In a snap switch, a spring-driven pin throws the contact rotor over. This piece joins them. 3,000 a year.

Datum: the rotor's axis. Angles run counterclockwise from the door side, seen from the rotor; switch off.
- Rotor: a 15 mm plastic square, its sides turned by 83 degrees. It must turn 60 degrees.
- Drive pin: 8 mm, on a 22 mm radius, moving from 199.5 to 325.5 degrees. It comes from the side away from the rotor, and its end, with a 0.3 mm chamfer, stops 0.4 mm short of the rotor's shoulder. It must run idle for its first 66 degrees, and likewise on the way back.
- Fixed stops, from 16 to 29 mm radius, have their faces at 130 and 347.5 degrees.
- A riveted pin, with a 6 mm tail set flush, at 20 mm radius and 150 degrees, works a rod on the rotor's side of this piece.
- 4.2 mm of room along the axis.
- Hand torque up to 28 N m; the pin strikes at every operation.

The lost motion becomes a curved slot on the 22 mm radius: 8.4 mm wide for the 8 mm pin, and long enough for 66 degrees of free travel. The pin then meets the slot's end and carries the rotor through the last 60.

A sector of 30 mm radius surrounds the slot. Its two edges, at 130 and 287.5 degrees, are themselves the stop faces, so no extra lugs are needed. Outside the slot 3.8 mm of rim remains, and about 4.2 mm at the end that the pin drives on closing.

28 N m at 22 mm is about 1,270 N on the pin. Its full diameter bears on 3.3 mm of the 4 mm plate, which makes 48 MPa of bearing pressure. Impact matters more than static load, so the plate is 16MnCr5, case-hardened for the blows over a tough core.

The flat outline is laser-cut. Only the rivet hole is drilled, and it is countersunk so that the tail sets flush. The square has 0.1 mm of play.

The part in build123d (millimetres):

```python
"""Rotor cam."""

from math import atan2, cos, degrees, radians, sin
from build123d import *

BLADE_OPEN = 38
ROTOR_TURN = 60
SQUARE = 15
PIVOT = Vector(24, -100)
ROTOR_CAM_T = 4
ROTOR_CAM_R = 30
CRANK = 22
PIN_D = 8
PIN_TAIL = 6
PIN_SINK = 8.5
TOGGLE_TURN, DEAD_CENTRE = 126, 84  # the blades meet the jaws 33 degrees past dead centre, and are struck out of them 24 past it
PIN_OFF = degrees(atan2(PIVOT.Y, PIVOT.X)) - DEAD_CENTRE
ROD_CRANK = 20
ROD_OFF = 180 - ROTOR_TURN / 2
CAM_EDGES = (ROD_OFF - 20, PIN_OFF + 360 + TOGGLE_TURN - ROTOR_TURN + 22)


def polar(r, angle):
    return Vector(r * cos(radians(angle)), r * sin(radians(angle)))


ROD_AT = polar(ROD_CRANK, ROD_OFF)
CUT = Mode.SUBTRACT


def disc(at, d):
    return Face(Wire.make_circle(d / 2, Plane(Vector(at))))


def sector(r, start, end):
    with BuildSketch() as s:
        with BuildLine():
            arc = CenterArc((0, 0), r, start, end - start)
            Polyline(arc @ 1, (0, 0), arc @ 0)
        make_face()
    return s.face()


def pad(face, z0, z1, draft=0, mode=Mode.ADD):
    """Extrudes a face from z0 to z1, narrowing by the draft."""
    face = face.moved(Pos(0, 0, z0))
    return extrude(face if z1 > z0 else -face, abs(z1 - z0), taper=draft, mode=mode)


def holes(places, d, z0=-10, z1=10):
    for place in places:
        pad(disc(place, d), z0, z1, mode=CUT)


drilled = True

with BuildPart() as p:  # its slot lets the handle charge the spring while the blades stay in the jaws, or well clear of them
    with BuildSketch() as s:
        Circle(15)
        add(sector(ROTOR_CAM_R, *CAM_EDGES))
        fillet(s.vertices().filter_by(lambda v: Vector(v).length > 20), 2)
        SlotArc(Edge.make_circle(CRANK, start_angle=PIN_OFF + 0.5, end_angle=PIN_OFF + TOGGLE_TURN - ROTOR_TURN - 0.5), PIN_D + 0.4, mode=CUT)
        RectangleRounded(SQUARE + 0.1, SQUARE + 0.1, 0.8, rotation=BLADE_OPEN + 45, mode=CUT)
    extrude(amount=ROTOR_CAM_T)
    if drilled:
        holes([ROD_AT], PIN_TAIL + 0.1)
        pad(disc(ROD_AT, PIN_SINK), 0, 2, 45, CUT)

result = p.part
```
